- A humanoid's left foot, which rolls ±15° under the ankle.
- Datum: roll axis (along y) below the ankle; x to the robot's left, y back, z up.
- Rubber sole: glued under z = -58, from y = -172 to 125.
- Ankle yoke: end walls at y = ±65 to ±80, lower edge at z = -23, the rear one with a round boss of radius 29.5 on the axis; side cheeks from x = 62 and x = -66 outward.
- Roll drive behind the yoke: output face at y = 80, ring and gear case from y = 155.3 back, six M4 on an 84 circle. Bonded metal sleeve 57 across, flange 70 x 3.7. Motor 36 across, 56 from the axis, outboard and 30° up; the gear case's collar round it, 41 across, reaches forward to y = 142.
- Joint board: 46 square, in a bay in the drum's top, its underside 27 from the axis, centred at y = 113 and 5° inboard of upright; two 2.2 tapping screws, 38 apart across the foot.
- Toe cap, holding the front pivot, whose bearing is centred at y = -76: sits on z = -44, ahead of y = -82; M4 threads at x = ±38, y = -91 and -158.
- Load: 824 N, at worst on the sole's front edge; roll 70 N m.
- Five a year, level indoor floors.

The worst load bends the toe upward: 824 N at 90 mm from the toe cap's rear edge is 74 N m, and the pivot's reaction, about 1.3 kN at 6 mm behind that edge, adds 8. A plate 96 wide and 14 thick, with a middle rib 28 wide and 12.5 high running forward under the cap, sees about 18 MPa, even without the cap's help. PA12 breaks near 48, and this load is brief.

Above the plate the instep may only be low. Its roof peaks at z = -31.5, 2 mm under the yoke's round boss, and falls to -39 at the edges, so it still clears the end walls at 15° of roll. The 96 width passes between the yoke's cheeks.

Behind the yoke the foot rises into a drum, 76 across, for the drive's sleeve. Printing it with the plate avoids a bolted joint at the heel. Two pockets lighten the instep. The toe cap's screws come from below, with their heads sunk in the plate.

CAD program (CadQuery, mm):

```python
"""Foot left."""

import math
import cadquery as cq

BEARINGS = {"6001": (12, 28, 8), "6800": (10, 19, 5), "6901": (12, 24, 6), "MR128": (8, 12, 3.5), "6804": (20, 32, 7),  # ISO 15
            "6805": (25, 37, 7), "6806": (30, 42, 7), "6808": (40, 52, 7), "6810": (50, 65, 7)}
CLEARANCE = {2: 2.4, 2.5: 2.9, 3: 3.4, 4: 4.5, 5: 5.5}  # ISO 273, medium
COUNTERBORE = {2: 4.6, 2.5: 5.4, 3: 6.5, 4: 8, 5: 9.5}
INSERT_LENGTH = {3: 6, 4: 8, 5: 10}
TIP_ROOM = 2        # free depth behind an insert
PRINT_PLAY = 0.3    # on the diameter, between a printed spigot and its bore
RIB_ANGLES = (30, 90, 150, 210, 270, 330)
SIDE_GAP = 1        # between turning and standing faces
MAGNET_LENGTH = 6
BOARD_SIDE, BOARD_THICKNESS = 46, 1.6
BOARD_HOLES = [(-19, 0), (19, 0)]
BOARD_SENSOR_Y = -19
HOOD_FOOT = 3


class Medium:
    length, drum_d, rib_circle, rib_d, bolt, bolt_length = 108, 76, 84, 10, 4, 40
    idler_boss, floor, motor_wall = 8, 6, 4
    module, pinion_teeth, wheel_teeth, gear_width = 1, 38, 74, 5
    ring_width = 12.7
    flange = 8
    register_d, sleeve_flange, sleeve_window = 70, 3.7, 27
    output_bearing = "6808"
    board_r = 27
    motor_d, gearhead_length = 36, 28

    offset = module * (pinion_teeth + wheel_teeth) / 2
    floor_z = idler_boss + gear_width + SIDE_GAP
    motor_z = floor_z + motor_wall
    drum_z = floor_z + floor + ring_width
    hub_d, seat_d, seat_width = BEARINGS[output_bearing]
    sleeve_d = seat_d + 5
    flange_z = math.ceil(drum_z) + SIDE_GAP
    bearing_z = flange_z + flange + SIDE_GAP
    magnet_z = bearing_z + seat_width + 3
    board_z = magnet_z + MAGNET_LENGTH / 2 - BOARD_SENSOR_Y


SOLE_DROP = 70
ANKLE_WALL_Y = (65, 80)
FOOT_HALF, TOE_Y, HEEL_Y, SOLE_THICKNESS, FOOT_PLATE = 48, -172, 125, 12, 14
INSTEP, INSTEP_RIB_HALF = [(FOOT_HALF, -39), (20, -31.5)], 14  # its roof clears the ankle yoke at full roll
TOE_CAP_BACK = -82
HEEL_MOTOR_RISE = 30
BOARD_ANGLE = 65


def polar(radius, angle, centre=(0, 0)):
    return centre[0] + radius * math.cos(math.radians(angle)), centre[1] + radius * math.sin(math.radians(angle))


def mirrored(points):
    """A whole outline from its half."""
    return points + [(-x, y) for x, y in reversed(points)]


def cylinder(diameter, low, high, centres=((0, 0),)):
    return cq.Workplane("XY", origin=(0, 0, low)).pushPoints(list(centres)).circle(diameter / 2).extrude(high - low)


def rib_spots(d):
    return [polar(d.rib_circle / 2, angle) for angle in RIB_ANGLES]


def drum(d):
    height = d.length - SIDE_GAP - d.drum_z
    root, tip = (d.drum_d / 2 - d.rib_d, 0), (d.rib_circle / 2, 0)
    spread = math.degrees(math.acos(d.rib_d / 2 / (tip[0] - root[0])))
    rib = (
        cq.Workplane("XY", origin=(0, 0, d.drum_z))
        .moveTo(*polar(d.rib_d, -spread, root))
        .lineTo(*polar(d.rib_d / 2, -spread, tip))
        .threePointArc(polar(d.rib_d / 2, 0, tip), polar(d.rib_d / 2, spread, tip))
        .lineTo(*polar(d.rib_d, spread, root))
        .close()
        .extrude(height)
    )
    body = cylinder(d.drum_d, d.drum_z, d.drum_z + height)
    for angle in RIB_ANGLES:
        body = body.union(rib.rotate((0, 0, 0), (0, 0, 1), angle))
    return (
        body.edges("|Z")
        .filter(lambda e: abs(math.hypot(e.Center().x, e.Center().y) - d.drum_d / 2) < 1e-3 and abs(e.Center().y) > 1)
        .fillet(4)
    )


def drum_room(d):
    """What a drive takes out of the link that houses it."""
    back, seat_end = d.drum_z + d.sleeve_flange, d.length - d.seat_width
    room = cylinder(d.register_d + PRINT_PLAY, d.drum_z, back).union(cylinder(d.sleeve_d + PRINT_PLAY, back, d.length))
    for low, high in ((d.bearing_z + d.seat_width + 3, d.board_z - 4), (d.board_z + 4, seat_end - 4)):  # either side of a rib
        room = room.union(cylinder(d.drum_d - 12, low, high).edges("%CIRCLE").fillet(3))
    room = room.union(cylinder(d.motor_d + 2 * SIDE_GAP, d.drum_z, d.length, [(d.offset, 0)]))

    # The gear case's collar round the gearhead, open toward the drum
    sleeve_end = d.motor_z + d.gearhead_length + SIDE_GAP
    opening = d.offset - 10 - SIDE_GAP
    sleeve = cylinder(d.motor_d + 5 + 2 * SIDE_GAP, d.drum_z, sleeve_end, [(d.offset, 0)]).cut(
        cq.Workplane("XY", origin=(opening / 2, 0, d.drum_z)).rect(opening, 2 * d.motor_d).extrude(sleeve_end - d.drum_z)
    )
    return room.union(sleeve)


def insert_holes(d):
    floor = d.drum_z + INSERT_LENGTH[d.bolt]
    return cylinder(d.bolt + 1, d.drum_z, floor, rib_spots(d)).union(
        cylinder(d.bolt + 0.4, floor, max(floor, d.bolt_length) + TIP_ROOM, rib_spots(d))
    )


def board_bay(d):
    """Room for a joint board: open above it, and a well for its underside between two screw seats."""
    side = BOARD_SIDE + 1
    bay = cq.Workplane("XY", origin=(0, 0, -3)).rect(side, side).extrude(48).edges("|Z").fillet(2)
    seats = (
        cq.Workplane("XY", origin=(0, 0, -3))
        .pushPoints([(1.17 * x, y) for x, y in BOARD_HOLES])
        .rect(0.66 * BOARD_HOLES[1][0], 6.4)
        .extrude(3)
        .edges("|Z")
        .fillet(3)
    )
    window = cq.Workplane("XY", origin=(0, 0, -10)).rect(d.sleeve_window - 4, side).extrude(10)
    pilots = cylinder(1.8, BOARD_THICKNESS + HOOD_FOOT - 9.5 - 1, 0, BOARD_HOLES)
    return bay.cut(seats).union(window).union(pilots)


HEEL_DRIVE = cq.Plane(
    origin=(0, ANKLE_WALL_Y[1] + Medium.length, 0),
    xDir=(polar(1, HEEL_MOTOR_RISE)[0], 0, polar(1, HEEL_MOTOR_RISE)[1]),
    normal=(0, -1, 0),
).location

# The joint board lies in a bay of the housing, its sensor over the ring magnet
BOARD_PLACE = HEEL_DRIVE * cq.Plane(
    origin=(*polar(Medium.board_r, BOARD_ANGLE), Medium.board_z),
    xDir=(*polar(1, BOARD_ANGLE + 90), 0),
    normal=(*polar(1, BOARD_ANGLE), 0),
).location

FOOT_TOP = SOLE_THICKNESS + FOOT_PLATE - SOLE_DROP
TOE_SCREWS = [(x, y) for x in (-38, 38) for y in (TOE_CAP_BACK - 9, TOE_Y + 14)]


def instep_rib():
    """The instep's middle rib runs out under the toe cap."""
    top = INSTEP[-1][1]
    return (
        cq.Workplane("YZ")
        .polyline([(TOE_Y + 22, FOOT_TOP), (TOE_CAP_BACK + 1, FOOT_TOP), (TOE_CAP_BACK + 1, top), (TOE_CAP_BACK - 14, top)])
        .close()
        .extrude(INSTEP_RIB_HALF, both=True)
    )


def make_foot():
    bottom, back = FOOT_TOP - FOOT_PLATE, ANKLE_WALL_Y[1] + Medium.length - Medium.drum_z
    wall = ANKLE_WALL_Y[1] + SIDE_GAP

    foot = (
        cq.Workplane("XY", origin=(0, (TOE_Y + back) / 2, bottom))
        .rect(2 * FOOT_HALF, back - TOE_Y)
        .extrude(FOOT_PLATE)
        .edges("|Z")
        .fillet(5)
    )
    heel_slope = (
        cq.Workplane("YZ")
        .polyline([(HEEL_Y, bottom), (back, bottom), (back, FOOT_TOP - 4)])
        .close()
        .extrude(FOOT_HALF, both=True)
    )
    heel = (
        cq.Workplane("XZ", origin=(0, back, 0))
        .polyline(mirrored([(FOOT_HALF - 8, FOOT_TOP), (30, -15)]))
        .close()
        .extrude(back - wall)
    )
    instep = (
        cq.Workplane("XZ", origin=(0, wall, 0))
        .polyline(mirrored([(FOOT_HALF, FOOT_TOP), *INSTEP]))
        .close()
        .extrude(wall - TOE_CAP_BACK - 0.5)
    )
    foot = foot.cut(heel_slope).union(heel).union(drum(Medium).val().moved(HEEL_DRIVE)).union(instep).union(instep_rib())

    low, high = TOE_CAP_BACK + 22, 66
    middle = (INSTEP_RIB_HALF + 36) / 2
    pockets = (
        cq.Workplane("XY", origin=(0, 0, bottom + 6))
        .pushPoints([(-middle, (low + high) / 2), (middle, (low + high) / 2)])
        .rect(36 - INSTEP_RIB_HALF, high - low)
        .extrude(-bottom - 6)
        .edges("|Z")
        .fillet(8)
    )
    foot = foot.cut(pockets)

    # The drive's bore, board bay and inserts
    foot = foot.cut(drum_room(Medium).val().moved(HEEL_DRIVE))
    foot = foot.cut(board_bay(Medium).val().moved(BOARD_PLACE))
    foot = foot.cut(insert_holes(Medium).val().moved(HEEL_DRIVE))

    foot = foot.cut(cylinder(CLEARANCE[4], bottom, FOOT_TOP, TOE_SCREWS))
    return foot.cut(cylinder(COUNTERBORE[4], bottom, FOOT_TOP - 8, TOE_SCREWS))


result = make_foot()
```
